A child must be able to fasten two stacked struts to a girder flange with bare fingers, and undo them again, on a toy carousel's beam. Measured down from the floor of the top strut's recess (6.9 mm across, 0.8 mm deep), the stack ends at 6.8 mm, the last 2 mm being the flange; every layer has a 4.3 mm round eye crossed by a slot 3 mm wide and at least 6 mm long, all lined up. The struts are 2.8 mm thick and have the same recess in both faces, so their eyes are only 1.2 mm deep. The fastener takes about 30 N sideways, stays put while the beam spins, and must be easy to tell from a shorter one in the same box. We need 40,000 a year.

The slotted eyes suit a quarter-turn bayonet. Its bit, 5.7 × 2.8 mm, drops through the 6 × 3 mm slots and, once turned, reaches 0.7 mm past the eye on each side. It sits 6.78 mm below the collar, 0.02 mm less than the stack, and chamfers on its edges draw the layers together.

The shaft is 4.2 mm, so it turns freely in the eyes. Only two narrow bands, 4.35 mm across, grip the first and the last layer. They stop rattle and hold the latch in place without making the whole length stiff. In shear the shaft sees 30 / 13.9 = 2.2 MPa.

A 6.4 mm collar fills the recess's depth, and above it stands a 6 mm tall grip, 7.8 mm wide at its foot, for finger and thumb. A raised rib up each face marks this as the long version.

Acetal slides well and springs back at the bands. A two-plate injection mould forms it without slides.

The model, in CadQuery:

```python
"""Long latch. A rib up each face of its grip tells it from the short one."""

import cadquery as cq

GRID = 15
EDGE = 0.3  # chamfer on the bit's upper long edges: its ramps
GRIP = 0.1  # play of the shaft in an eye; the bands are tight by half as much
LEAD_IN = 0.4
GIRDER_WALL = 2
EYE_D = 4.3
STRUT_T = 2.8
EYE_RECESS = 0.8
LATCH_SHAFT_D, LATCH_COLLAR_D = EYE_D - GRIP, 6.4
LATCH_BAND_D, LATCH_BAND_L, LATCH_BAND_RAMP = EYE_D + GRIP / 2, 0.7, 0.2
LATCH_GRIP_FOOT, LATCH_GRIP_TOP, LATCH_GRIP_H, LATCH_GRIP_T = 7.8, 6, 6, 2.6
LATCH_BLEND, LATCH_RIB_D, LATCH_RIB_SINK = 0.6, 1.2, 0.3
LATCH_BIT_L, LATCH_BIT_W, LATCH_BIT_H = 5.7, 2.8, 2.2
LATCH_SQUEEZE = 0.02
SHORT_REACH = STRUT_T - EYE_RECESS + GIRDER_WALL
LONG_REACH = SHORT_REACH + STRUT_T


def latch(reach):
    """Quarter-turn latch: its collar bears on z = 0, a narrow band centres it in the first and the last eye, and the ramps of its bit draw a stack of that thickness together."""
    clamp, slip, tight = reach - LATCH_SQUEEZE, LATCH_SHAFT_D / 2, LATCH_BAND_D / 2
    band = [(slip, LATCH_BAND_L / 2 + LATCH_BAND_RAMP), (tight, LATCH_BAND_L / 2), (tight, -LATCH_BAND_L / 2), (slip, -LATCH_BAND_L / 2 - LATCH_BAND_RAMP)]
    web = STRUT_T - 2 * EYE_RECESS
    bit = (
        cq.Workplane("XY")
        .box(LATCH_BIT_L, LATCH_BIT_W, LATCH_BIT_H)
        .translate((0, 0, -clamp - LATCH_BIT_H / 2))
        .faces("<Z").edges().chamfer(LEAD_IN)
        .faces(">Z").edges("|X").chamfer(EDGE)
    )
    collar = (
        cq.Workplane("YZ")
        .moveTo(0, 0)
        .lineTo(LATCH_COLLAR_D / 2, 0)
        .lineTo(LATCH_COLLAR_D / 2, EYE_RECESS)
        .lineTo(LATCH_GRIP_T / 2 + LATCH_BLEND, EYE_RECESS)
        .tangentArcPoint((LATCH_GRIP_T / 2, EYE_RECESS + LATCH_BLEND), relative=False)
        .lineTo(0, EYE_RECESS + LATCH_BLEND)
        .mirrorY()
        .extrude(LATCH_COLLAR_D, both=True)
        .intersect(cq.Workplane("XY").cylinder(GRID, LATCH_COLLAR_D / 2))
    )
    grip = (
        cq.Workplane("XZ")
        .polyline([
            (-LATCH_GRIP_FOOT / 2, EYE_RECESS),
            (LATCH_GRIP_FOOT / 2, EYE_RECESS),
            (LATCH_GRIP_TOP / 2, EYE_RECESS + LATCH_GRIP_H),
            (-LATCH_GRIP_TOP / 2, EYE_RECESS + LATCH_GRIP_H),
        ])
        .close()
        .extrude(LATCH_GRIP_T / 2, both=True)
        .edges("not <Z").fillet(LEAD_IN)
    )
    shaft = (
        cq.Workplane("XZ")
        .polyline([
            (0, 0), (slip, 0), *[(r, middle + z) for middle in (-web / 2, web / 2 - reach) for r, z in band],
            (slip, -clamp), (slip - LEAD_IN, -clamp - LEAD_IN), (0, -clamp - LEAD_IN),
        ])
        .close()
        .revolve(360, (0, 0), (0, 1))
    )
    return grip.union(collar).union(shaft).union(bit)


plain = latch(LONG_REACH)
rib_y = LATCH_GRIP_T / 2 - LATCH_RIB_SINK
ribs = (
    cq.Workplane("XY", origin=(0, 0, EYE_RECESS))
    .pushPoints([(0, -rib_y), (0, rib_y)])
    .circle(LATCH_RIB_D / 2)
    .extrude(LATCH_GRIP_H - LEAD_IN)
)

result = plain.union(ribs)
```
